In a glider's flooded thruster, this shaft links a magnet rotor to the propeller at 3,000 rpm, with 0.2 N m in service and 0.3 N m at peak. Measured aft from the front bearing's front face, two bearings of 5 mm bore and 5 mm width start at 0 and 102 mm. The rotor's 5 mm bore, with a set screw, lies from −14 to 0 mm, and nothing may reach further forward. The propeller's hub fills 107 to 137 mm and is driven by a 2 mm cross pin at 113 mm; a 5 mm high M4 locking nut holds it from behind. Sea water surrounds everything, and 40 shafts are made a year.

Bearings and rotor all ask for 5 mm, so the shaft keeps one diameter and needs no shoulders. It is turned in 316 stainless, since it runs wet.

The length is 156 mm: 11 mm inside the rotor, 3 mm short of its forward limit, and 3 mm beyond the nut. The last 11 mm are turned down to 4 mm for the M4 thread. That step lies 3 mm inside the hub, so the nut clamps the propeller and not the step.

Torque leaves by the cross pin, in a 2 mm hole 124 mm from the front end. The plain shaft sees 16 × 300 N mm / (π × 5³) = 12 MPa at peak. Even three times that at the hole is modest for 316. The pin carries 300 / 5 = 60 N at each side of the shaft.

The part in CadQuery (millimetres):

```python
"""Propeller shaft, along y, which points aft.

y = 0 is the shaft's front end, 11 mm forward of the front bearing's front face.
PROP_SHAFT_Y and PROP_PIN_Y count from the thruster's nose, 193 mm forward of that face.
"""

import cadquery as cq

PROP_SHAFT_Y = 182
PROP_SHAFT_L = 156
PROP_PIN_Y = 306
PROP_SHAFT_D = 5
PROP_THREAD_L = 11


def make_propeller_shaft():
    r, end = PROP_SHAFT_D / 2, PROP_SHAFT_L
    shaft = (
        cq.Workplane("XY")
        .polyline([(0, 0), (r, 0), (r, end - PROP_THREAD_L), (2, end - PROP_THREAD_L), (2, end - 0.5), (1.5, end), (0, end)])
        .close()
        .revolve(360, (0, 0), (0, 1))
    )
    pin_hole = (
        cq.Workplane("YZ", origin=(0, PROP_PIN_Y - PROP_SHAFT_Y, 0))
        .circle(2 / 2)
        .extrude(PROP_SHAFT_D, both=True)
    )
    return shaft.cut(pin_hole)


result = make_propeller_shaft()
```
